Three suspension arms on each robot are cut from 19 mm steel plate and rock a few degrees on a 30 mm pin. Each needs a hub in its 50 mm bored hole to hold two bought dry bushes: 34 mm outside, 16 mm long including a 2 mm flange. The hub with both flanges has to run between thrust faces 33.4 mm apart. It carries up to 7 kN across the pin and about 75 N m that tries to tip the arm sideways. That makes 1500 hubs a year, for dry indoor use.

The plate alone is too short for both bushes, so the hub has to stand out of it on both sides. Take the two 2 mm flanges from 33.4 and 29.4 is left; I make it 29 long. The bushes' bodies then fill 28 of it and don't touch.

It is turned from C45 tube, with a 34 bore for the bushes. The outside is 50.05, a press fit in the plate's 50 hole. A collar 56 across and 5 thick stops it against the plate, so it goes in to the right depth without a gauge, and the same 5 mm stands out on the far side. The press closes the bore by about 0.03, which is more than the 0.025 that an H7 seat allows, and the bushes could then bind on the pin. So I have the bore turned to 33.7 first, and bored to 34 H7 once the hub is in the plate. The model shows the finished 34.

The tipping moment works over 15 mm between the bushes' centres and adds 5 kN to one of them. That makes 8.5 kN on 30 × 14, or 20 MPa, which is low for a slow dry bush. Chamfers at both ends lead in the bushes.

The model, in FreeCAD:

```python
"""Pivot boss."""

import FreeCAD as App
import Part
from FreeCAD import Vector

PLATE_19 = 19.05
BOSS_HOLE = 50
BOSS_L = 29
SHAFT_BUSH = 34  # turned to 33.7, and bored to 34 H7 once the hub is in the plate


def half_section(points):
    """The (radius, z) section of a turned piece, to revolve about z."""
    corners = [Vector(r, 0, z) for r, z in points]
    return Part.Face(Part.makePolygon([*corners, corners[0]]))


def boss_section():
    a, b, collar, end, shoulder = SHAFT_BUSH / 2, (BOSS_HOLE + 0.05) / 2, 28, BOSS_L / 2, -PLATE_19 / 2  # s6 in the bored plate
    return [(a + 1, -end), (collar - 1, -end), (collar, 1 - end), (collar, shoulder), (b, shoulder), (b, end - 1), (b - 1, end), (a + 1, end), (a, end - 1), (a, 1 - end)]


points = boss_section()

result = half_section(points).revolve(Vector(0, 0, 0), Vector(0, 0, 1), 360)
Part.show(result)
```
